Please design the post that carries the lower end of a gas spring on a machine's hood. Each hood has two springs, so 120 posts a year.

Take the face of the bracket as datum. The bracket is 3 mm mild steel sheet with an 8 mm hole on the post's axis, and it is painted after the post is fixed to it. The spring's eye is 9.8 mm wide, and its middle lies 31 mm out from the datum. It turns on a bought shoulder screw: shoulder 8 mm thick and 10 mm long, thread M6, 8 mm long. The end of the shoulder must bear on the post 26 mm from the datum.

The spring pushes across the post's axis, with 200 N extended and about 260 N compressed, and swings through some 14° as the hood opens. Indoor use. The post must stand square without a jig.

The spring's push bends the post most at the bracket: 260 N x 31 mm = 8.1 N m. On a solid 16 mm bar that is about 20 N/mm², so plain S235 is ample. It also welds well to the mild steel bracket, and one coat of paint then covers both.

Strength alone would allow a thinner bar. I keep 16 mm because it gives a weld about 50 mm long round the foot, and a broad shoulder that sets the post square on the sheet.

A spigot of 7.9 mm diameter locates it in the 8 mm hole. It is 2.5 mm long, so it stays 0.5 mm below the far side of the sheet. The body is 26 mm long, and its outer end is the seat for the screw's shoulder. The M6 thread there is 10 mm deep for the 8 mm screw, with 2 mm more of core hole for the tap. All of it is simple turning from bright bar.

CAD program (FreeCAD, mm):

```python
"""Stay post. Its spigot places it in the bracket's web."""

import FreeCAD as App
import Part
from FreeCAD import Vector

HALF_WIDTH = 900
PITCH = {3: 0.5, 4: 0.7, 5: 0.8, 6: 1, 8: 1.25, 10: 1.5, 12: 1.75, 16: 2, 30: 3.5}
PILLAR_W = 85
CONSOLE_X = 483
PILLAR_X = HALF_WIDTH - PILLAR_W
HOOD_X = (CONSOLE_X - PILLAR_X) / 2
STAY_X = 615
STAY_REACH = PILLAR_X + HOOD_X - STAY_X
STAY_BRACKET_T = 3
STAY_POST_D = 16
STAY_POST_L = STAY_REACH - STAY_BRACKET_T - 5
UP = Vector(0, 0, 1)


def blind_thread(shape, span, d):
    """Tapped from the first end of its span; the core hole goes two pitches further."""
    start = Vector(0, 0, span[0])
    way = UP if span[1] > span[0] else -UP
    depth = abs(span[1] - span[0])
    thread = Part.makeCylinder(d / 2, depth, start, way)
    core = Part.makeCylinder((d - PITCH[d]) / 2, depth + 2 * PITCH[d], start, way)
    return shape.cut(thread).cut(core)


length, r = STAY_POST_L, STAY_POST_D / 2
spigot = Part.makeCylinder(3.95, 2.5, Vector(0, 0, -2.5))
post = Part.makeCylinder(r, length).fuse(spigot).removeSplitter()
post = blind_thread(post, (length, length - 10), 6)

result = post
Part.show(result)
```
